A spring unit that helps a robot arm's shoulder swings about two coaxial 35 mm pins, and this is its housing; 3,000 a year, outdoors never, but in oil mist and scale. Taking the pin axis as zero along the rod, a spring pack 238 mm across pushes up to 23 kN against a front cap seated at 272 mm, which has a 252 mm pilot and eight M10 screws on a 274 mm circle, while the piston's full rim comes back to −144 mm and the rod's tail to −190 mm. The pins reach in from two ears 310 mm apart to 127 mm from the centre line, each with a 50 mm shoulder that ends at 151.2 mm, and turn in flanged bushes, 42 mm outside and 22 mm long, with 3 mm flanges; the rear needs an opening for service.

I cast this in ductile iron, lying down round a core, since pivots, chamber and flange then come in one piece. The mould parts along the rod's axis and draws along the pins; stood on end, the casting would lock in the sand between its bosses and its rim.

The chamber is 246 mm in bore, 4 mm clear of the springs on each side. The wall is 13 mm: 23 kN over that ring is only about 2 MPa, so a sound casting decides the thickness, not the pull. Behind the piston the chamber narrows, following its tapered back, and the rear face at −205 mm stays 15 mm clear of the rod's tail.

- **Mouth:** the rim swells to 296 mm to hold the cap's M10 threads, 24 mm deep, round the bored pilot.
- **Pivots:** two bosses are faced at 148 mm from the centre. That leaves 7 mm to each ear, of which the bush flange takes 3 and the pin's shoulder 3.8, so 0.2 mm of end play is left at each side. Their 42 mm bores run right through into the chamber.
- **Rear:** an 88 mm opening with four tapped M6 holes takes a cover, and gives access to the piston.

The part in CadQuery (millimetres):

```python
"""Balancer barrel."""

import math
import cadquery as cq

STOCK = 3  # machining stock on castings
LEAD_IN, LEAD_IN_ANGLE = 0.8, 30  # chamfer at the mouth of each bore of a seat, and its angle to the axis
LEAD_IN_DEPTH = LEAD_IN / math.tan(math.radians(LEAD_IN_ANGLE))
PITCH = {10: 1.5}


def spin(profile, plane="XZ"):
    """Revolves corners (radius, height) or (radius, height, fillet) about the plane's y axis."""
    sketch = cq.Sketch().polygon([p[:2] for p in [*profile, profile[0]]])
    for r, h, *fillet in profile:
        if fillet:
            sketch = sketch.vertices(cq.selectors.NearestToPointSelector((r, h, 0))).fillet(fillet[0]).reset()
    return cq.Workplane(plane).placeSketch(sketch).revolve(360, (0, 0, 0), (0, 1, 0))


BARREL_R, BARREL_ROOM, BARREL_RIM = 136, 123, 148
BARREL_BACK = -205
BARREL_MOUTH = 272
TRUNNION = 148
BARREL_PILOT = 252


def barrel_skin():
    skin = spin([
        (0, BARREL_BACK - STOCK), (68, BARREL_BACK - STOCK), (69, BARREL_BACK + 2), (98, BARREL_BACK + 4, 25),
        (BARREL_R, BARREL_BACK + 54, 60), (BARREL_R, BARREL_MOUTH - 90, 100),
        (BARREL_RIM, BARREL_MOUTH - 40, 40), (BARREL_RIM, BARREL_MOUTH + STOCK), (0, BARREL_MOUTH + STOCK),
    ])
    height = 30 + STOCK
    tip = 42 - height * math.tan(math.radians(5))
    pad = spin([(0, TRUNNION - 30), (42, TRUNNION - 30), (tip, TRUNNION + STOCK), (0, TRUNNION + STOCK)], "XY")
    return (
        skin.union(pad)
        .union(pad.mirror("XZ"))
        .edges()
        .filter(lambda e: e.geomType() not in ("LINE", "CIRCLE"))
        .fillet(5)
    )


def barrel_room():
    start, end = BARREL_BACK - STOCK - 1, BARREL_MOUTH + STOCK + 1
    return spin([
        (0, start), (44, start), (44, BARREL_BACK + 16), (91, BARREL_BACK + 16, 12),
        (BARREL_ROOM, BARREL_BACK + 58, 20), (BARREL_ROOM, end), (0, end),
    ])


def seat(at, face, bore, depth, plane="XZ"):
    """A face machined out to the diameter `face`, and a bore below it."""
    return spin([
        (0, at - depth), (bore / 2, at - depth), (bore / 2, at - LEAD_IN_DEPTH), (bore / 2 + LEAD_IN, at),
        (face / 2, at), (face / 2, at + STOCK + 1), (0, at + STOCK + 1),
    ], plane)


barrel = barrel_skin().cut(barrel_room())

# cap seat
barrel = barrel.cut(seat(BARREL_MOUTH, 300, BARREL_PILOT, 8))

# cover face
barrel = barrel.cut(cq.Workplane("XY", origin=(0, 0, BARREL_BACK)).circle(144 / 2).extrude(-(STOCK + 1)))

# pivot bush bores
bush_bore = seat(TRUNNION, 84, 42, 28, "XY")
barrel = barrel.cut(bush_bore).cut(bush_bore.mirror("XZ"))

# cap screws
core = (10 - PITCH[10]) / 2
drilled = 24 + 2 * PITCH[10]
cap_thread = spin([
    (0, -drilled - core * math.tan(math.radians(31))), (core, -drilled), (core, -24), (5, -24), (5, 0.5), (0, 0.5),
]).val()
barrel = barrel.cut(
    cq.Workplane("XY", origin=(0, 0, BARREL_MOUTH))
    .polarArray(274 / 2, 22.5, 360, 8)
    .eachpoint(lambda loc: cap_thread.moved(loc), True)
)

# rear cover screws
barrel = barrel.cut(
    cq.Workplane("XY", origin=(0, 0, BARREL_BACK - 0.5))
    .polarArray(112 / 2, 45, 360, 4)
    .circle(6 / 2)
    .extrude(0.5 + 16)
)

result = barrel
```
